The frame is the backbone of a small walking robot's torso. Datum: motor axis at mid-depth, midway between the legs; x to the right as seen from the front, z up, in mm.

- Two cross shafts at z ±22.5, each in two 4 x 7 x 2.5 bearings with inner faces at x ±23. Touch only the outer ring, outside 6.2 diameter. Outside each bearing, a 6.6 mm bushing and a snap ring on the shaft keep it in.
- Two 32 mm gears on them, x −18.7 to −15.7, fitted from the front.
- Motor holder: 21 high, 12 deep, corners rounded 1.5, end face at x 20.5, two M3 screws ±3.1 fore and aft.
- A 6 mm locating shaft on the motor axis, head seated at x −25, M2 cross screw at x −22.5 from behind.
- Covers front and back, x −18.5 to 22.5, z −43 to 50. M3 screws at x −11.5 and 17, z −37.5 and 44.5; behind, one diagonal pair holds the cover and the other the circuit board. Front pegs, 1.9 diameter, at (19.6, −40.1) and (19.6, 47.1).
- Head on top: M2.5 screws from inside at x −5.4 and 2.4, round 4.1 pilots 0.8 long.
- 50 N backward, 29 above the top.
- 1,500 a year.

Nearly everything on the list is located from this piece, so I make it a single ring, milled from 6061-T6 plate and then drilled from its four sides. It is 12 mm deep, like the holder, with 2.5 mm walls, and open front and back so that the gears can go in.

Square bosses thicken the sides at the shafts. Each holds a 7 mm seat with a 6.2 mm shoulder, which touches only the bearing's outer ring. The seats are masked when the frame is anodised, so a bearing still goes in by thumb.

A recess in the right wall, 0.5 mm deep and 20.55 mm high at its mouth, takes the round-cornered end of the motor holder and squares it. Round lugs carry the left cover threads and solid corners the right ones, with the peg holes beside them.

The head's screws are driven from inside, so two 5 mm holes in the bottom bar let a straight driver through. The push on the head twists the top bar: 50 x 30 = 1,500 N mm, half to each side, gives about 35 MPa in the bar's full section.

CAD program (CadQuery, mm):

```python
"""Frame. A ring in the XY plane, its front toward +Z and its top toward +Y, which is the brief's z."""

from math import copysign
import cadquery as cq

SHAFT_RISE = 22.5  # motor axis to each cross shaft
WHEEL_X = -17.2
PINION_FACE = 3
FLOAT = 0.2
LEAD_IN = 0.3
CORNER = 1.3  # milled inside corners
CLEAR = {1.6: 1.8, 2: 2.2, 2.5: 2.9, 3: 3.4}
BEARING_D = 7
BEARING_X = 23
SEAT_D = BEARING_D  # H7, a thumb's push for the MR74's outer ring; shoulder, bushing and snap ring keep the bearing in
BEARING_LIP_D = 6.2  # the seat's shoulder touches the outer ring only
SOCKET_PLAY = 0.1
FRAME_LEFT, FRAME_RIGHT, FRAME_BOTTOM, FRAME_TOP = -25.5, 22.5, -43, 50
FRAME_T, FRAME_WALL, FRAME_R = 12, 2.5, 5
FRAME_X = (FRAME_LEFT + FRAME_RIGHT) / 2
BOSS_H, BOSS_LEFT, BOSS_INNER, BOSS_RIGHT = 10, -28.2, -20.3, 26
MID_BOSS_H, MID_BOSS_INNER, RECESS = 12, -20.4, 0.5
LUG_R = 3.05
SCREW_X, SCREW_Z = (-11.5, 17), (-37.5, 44.5)
COVER_SCREWS = [(x, z) for z in SCREW_Z for x in SCREW_X]
PEG_HOLE_D, PEG_L, PEG_OFFSET = 2, 1, 2.6  # two pegs on the front cover locate it in the frame's right corners
PEGS = [(SCREW_X[1] + PEG_OFFSET, z + copysign(PEG_OFFSET, z)) for z in SCREW_Z]
KEY_HOLE_D = 5  # the head's screws pass up through the bottom bar on the tip of a straight driver
LOCATOR_D = 6
LOCATOR_SCREW_X = -22.5
LOCATOR_X = FRAME_LEFT + RECESS
LOCATOR_L = WHEEL_X - PINION_FACE / 2 - FLOAT - LOCATOR_X
HOLDER_H = 21
HOLDER_SCREW_PITCH = 6.2
HOLDER_END = FRAME_RIGHT - FRAME_WALL + RECESS
HEAD_SCREW_PITCH = 7.8
PILOT_HOLE_D, PILOT_L = 4.2, 0.8  # a pilot round each thread sits in the frame and squares the head


def span(x0, x1, y0, y1, radius=0):
    """A block of the frame's thickness between limits, with round corners if a radius is given."""
    block = cq.Workplane("XY").box(x1 - x0, y1 - y0, FRAME_T).translate(((x0 + x1) / 2, (y0 + y1) / 2, 0))
    return block.edges("|Z").fillet(radius) if radius else block


def within(x0, x1, y0, y1):
    """Selects what lies between limits in the XY plane."""
    return cq.selectors.BoxSelector((x0 - 0.1, y0 - 0.1, -1), (x1 + 0.1, y1 + 0.1, 1))


def frame_outline():
    outline = span(FRAME_LEFT, FRAME_RIGHT, FRAME_BOTTOM, FRAME_TOP, FRAME_R)
    for z in (-SHAFT_RISE, SHAFT_RISE):
        outline = outline.union(span(BOSS_LEFT, BOSS_RIGHT, z - BOSS_H / 2, z + BOSS_H / 2))
    reach = SHAFT_RISE + BOSS_H / 2
    outline = outline.edges("|Z").edges(within(FRAME_LEFT, FRAME_RIGHT, -reach, reach)).fillet(CORNER)
    return outline.cut(
        span(BOSS_LEFT - 1, LOCATOR_X, -MID_BOSS_H / 2 - RECESS, MID_BOSS_H / 2 + RECESS, CORNER)
    )


def frame_window():
    left, right = FRAME_LEFT + FRAME_WALL, FRAME_RIGHT - FRAME_WALL
    bottom, top = FRAME_BOTTOM + FRAME_WALL, FRAME_TOP - FRAME_WALL
    reach = SHAFT_RISE + BOSS_H / 2
    kinks = (
        within(left, left, -reach, reach)
        + within(SCREW_X[0] - 1, right, bottom, bottom)
        + within(SCREW_X[0] - 1, right, top, top)
        + within(right, right, bottom + 1, top - 1)
    )
    window = (
        cq.Sketch()
        .push([((left + right) / 2, (bottom + top) / 2)])
        .rect(right - left, top - bottom)
        .reset()
        .vertices()
        .fillet(FRAME_R - FRAME_WALL)
        .reset()
        .push([((FRAME_LEFT + BOSS_INNER) / 2, z) for z in (-SHAFT_RISE, SHAFT_RISE)])
        .rect(BOSS_INNER - FRAME_LEFT, BOSS_H, mode="s")
        .reset()
        .push([((FRAME_LEFT + MID_BOSS_INNER) / 2, 0)])
        .rect(MID_BOSS_INNER - FRAME_LEFT, MID_BOSS_H, mode="s")
        .reset()
        .push([((SCREW_X[1] + FRAME_RIGHT) / 2, z + copysign(FRAME_R, z)) for z in SCREW_Z])
        .rect(FRAME_RIGHT - SCREW_X[1], 2 * FRAME_R, mode="s")
        .reset()
        .push(COVER_SCREWS)
        .circle(LUG_R, mode="s")
        .reset()
        .clean()
        .vertices(kinks)
        .fillet(CORNER)
        .reset()
    )
    return cq.Workplane("XY").placeSketch(window).extrude(FRAME_T, both=True)


seat = (HOLDER_H + SOCKET_PLAY) / 2
frame = (
    frame_outline()
    .cut(frame_window())
    .cut(span(0, HOLDER_END, -seat, seat, CORNER))  # locates the motor holder
)

# cover screws
frame = frame.copyWorkplane(cq.Workplane("XY", origin=(0, 0, FRAME_T / 2))).pushPoints(COVER_SCREWS).hole(3)

# bearing seats
frame = (
    frame.copyWorkplane(cq.Workplane("ZY", origin=(BOSS_LEFT, 0, 0)))
    .rarray(1, 2 * SHAFT_RISE, 1, 2)
    .cboreHole(BEARING_LIP_D, SEAT_D, -BOSS_LEFT - BEARING_X, -BOSS_LEFT)
    .copyWorkplane(cq.Workplane("YZ", origin=(BOSS_RIGHT, 0, 0)))
    .rarray(2 * SHAFT_RISE, 1, 2, 1)
    .cboreHole(BEARING_LIP_D, SEAT_D, BOSS_RIGHT - BEARING_X, BOSS_RIGHT)
)
frame = frame.faces("<X or >X").edges("%CIRCLE").chamfer(LEAD_IN)

# locator and its screw
frame = frame.copyWorkplane(cq.Workplane("ZY", origin=(LOCATOR_X, 0, 0))).hole(LOCATOR_D, LOCATOR_L)
frame = (
    frame.edges("%CIRCLE")
    .edges(cq.selectors.NearestToPointSelector((LOCATOR_X, 0, 0)))
    .chamfer(LEAD_IN)
)
frame = frame.copyWorkplane(cq.Workplane("YX", origin=(LOCATOR_SCREW_X, 0, -FRAME_T / 2))).cboreHole(
    2, CLEAR[2], FRAME_T / 2
)

# motor holder screws
frame = (
    frame.copyWorkplane(cq.Workplane("YZ", origin=(FRAME_RIGHT, 0, 0)))
    .rarray(1, HOLDER_SCREW_PITCH, 1, 2)
    .hole(CLEAR[3], FRAME_WALL)
)

# cover pegs
frame = (
    frame.copyWorkplane(cq.Workplane("XY", origin=(0, 0, FRAME_T / 2)))
    .pushPoints(PEGS)
    .hole(PEG_HOLE_D, PEG_L + 0.5)
)

# head screws, and the driver's way to them
frame = (
    frame.copyWorkplane(cq.Workplane("ZX", origin=(FRAME_X, FRAME_TOP, 0)))
    .rarray(1, HEAD_SCREW_PITCH, 1, 2)
    .cboreHole(CLEAR[2.5], PILOT_HOLE_D, PILOT_L + SOCKET_PLAY, 2 * FRAME_WALL)
    .copyWorkplane(cq.Workplane("XZ", origin=(FRAME_X, FRAME_BOTTOM, 0)))
    .rarray(HEAD_SCREW_PITCH, 1, 2, 1)
    .hole(KEY_HOLE_D, 2 * FRAME_WALL)
)

result = frame
```
